- Carries the emergency stop button at the back of a robot, so that a blow on it doesn't load the thin plastic back panel.
- Datum: the button's axis where it meets the panel's outer face; "in" is toward the robot's middle.
- Panel: 3 mm thick, 250 mm outside radius in plan, with a 31.5 mm hole on the axis.
- Button: 22.3 mm mounting hole, 30 mm collar, 17.5 mm tall above its seat, 25 mm hexagon nut behind. It must stand at least 10 mm proud of the panel.
- Two upright cheek plates, inner faces 286 mm apart, begin 92 mm in. Each has two 4.5 mm holes, 104 mm in and 12 mm above and below the axis, reached only from outside. They are tied against spreading.
- Blow: 100 N.
- 60 a year.

A strip from cheek to cheek does this, cut from 3 mm aluminium and folded four times: two feet, two sloping legs and a flat for the button. It is 44 mm high.

The flat's outer face lies 4.5 mm inside the panel's outer surface. That leaves 1.5 mm of air behind the panel, so the button never pushes on it, and the button stands 13 mm proud. The panel curves in toward the flat and would touch it 27 mm from the axis, so the folds come at 24.

Sloping legs take a blow mostly as compression. Of 100 N each leg carries 50/0.56 = 89 N along its length. The flat then bends with 50 x 24 = 1,200 N mm, and beside the 22.3 mm hole that makes 1,200/(21.7 x 3²/6) = 37 MPa, far below yield.

The cheeks' screws can be turned only from outside, so the feet carry clinch nuts and nobody has to hold a nut inside.

The part in CadQuery (millimetres):

```python
"""Stop bridge. The origin lies on the floor at the robot's middle; x points forward, which here is "in", and z up.
The button's axis meets the panel's outer face at x = -220, y = 0, z = 805."""

import cadquery as cq

HALF_LENGTH = 220
DECK_T = 3
STOP_Z = 805
STOP_HOLE = 22.3
HEAD_Y = 143
HEAD_BACK = -128
CLINCH_HOLE = 5.4
STOP_SEAT, STOP_BRIDGE_H, STOP_SCREWS = 4.5, 44, [(-116, STOP_Z - 12), (-116, STOP_Z + 12)]  # a blow on the stop button goes into the cheek plates


def prism(line, offset, radius):
    """The closed line, offset and extruded, with its bends rounded and its front corners left sharp."""
    return (
        cq.Workplane("XY", origin=(0, 0, STOP_Z))
        .polyline(line)
        .close()
        .offset2D(offset, "intersection")
        .extrude(STOP_BRIDGE_H / 2, both=True)
        .edges("|Z")
        .edges("not >X")
        .fillet(radius)
    )


t = DECK_T
x, y = STOP_SEAT - HALF_LENGTH + t / 2, HEAD_Y - t / 2
front = STOP_SCREWS[0][0] + 9
half = [(front + t, y), (HEAD_BACK - 6, y), (x, 24)]
line = half + [(a, -b) for a, b in half[::-1]]

# the bent sheet, with an inside radius of t, trimmed open at the front
bridge = prism(line, t / 2, 2 * t).cut(prism(line, -t / 2, t))
bridge = bridge.cut(
    cq.Workplane("YZ", origin=(front, 0, STOP_Z))
    .rect(3 * HEAD_Y, 2 * STOP_BRIDGE_H)
    .extrude(3 * t)
)

# the stop button's hole
bridge = bridge.cut(
    cq.Workplane("YZ", origin=(STOP_SEAT - HALF_LENGTH, 0, STOP_Z))
    .circle(STOP_HOLE / 2)
    .extrude(t)
)

# the clinch holes, through both flanges
bridge = bridge.cut(
    cq.Workplane("XZ", origin=(0, HEAD_Y, 0))
    .pushPoints(STOP_SCREWS)
    .circle(CLINCH_HOLE / 2)
    .extrude(2 * HEAD_Y)
)

result = bridge
```
